- Closes the open front of a small diaphragm pump's crankcase, so that no lead or finger gets at the crank.
- Datum: the crank axis, on the crankcase's front face. The face is 36 wide and goes from 18 below the axis to 25 above it, with R6 lower corners.
- The opening is 29 across, with a slot 12 wide that runs up to 21.5 above the axis. The crank ends 7.5 behind the face.
- Two M3 threads: (14.5, 13.5) and (-14.5, -13.5).
- The diaphragm pushes 1.63 cm³ of air into the crankcase and draws it out again at 5,000 turns a minute. That air must pass freely.
- No load but touch.
- 1,000 a year.

Nothing presses on this cover, so 1 mm sheet is enough. It is laser cut from 5052-H32 and stays flat, since the crank ends well behind the face.

The outline follows the crankcase, with R6 below and R2 at the top corners. It overlaps the 29 mm opening by 3.5 on each side, which closes it without a gasket; the crankcase needs no seal because it has to breathe.

For that there are four 3 mm holes on a 6 mm square about the crank axis, 28 mm² in all. The air moves 2 x 1.63 cm³ x 83 turns a second = 270 cm³/s, so it passes at about 10 m/s on average, with little back pressure. The holes are too small for a finger. Two 3.4 holes on a diagonal take the screws.

The part in build123d (millimetres):

```python
"""Crank cover."""

from build123d import *

CLEAR = {2.5: 2.9, 3: 3.4, 4: 4.5, 6: 6.6}
PUMP_W = 36
DECK_Z = 25
PUMP_R = 6
CRANK_COVER_T = 1
BUFFER_PITCH = (29, 27)
CUT = Mode.SUBTRACT


def corners(width, height):
    return [(x * width / 2, y * height / 2) for x, y in ((1, 1), (-1, 1), (-1, -1), (1, -1))]


BUFFERS = corners(*BUFFER_PITCH)


def pump_side():
    with BuildSketch() as side:
        with Locations((0, -PUMP_W / 2)):
            Rectangle(PUMP_W, PUMP_W / 2 + DECK_Z, align=(Align.CENTER, Align.MIN))
        fillet(side.vertices().group_by(Axis.Y)[0], PUMP_R)
    return side.sketch


with BuildPart() as cover:
    with BuildSketch() as flat:
        add(pump_side())
        fillet(flat.vertices().group_by(Axis.Y)[-1], 2)
        with Locations(*BUFFERS[::2]):
            Circle(CLEAR[3] / 2, mode=CUT)
        with GridLocations(6, 6, 2, 2):  # breathers
            Circle(1.5, mode=CUT)
    extrude(amount=CRANK_COVER_T)

result = cover.part
```
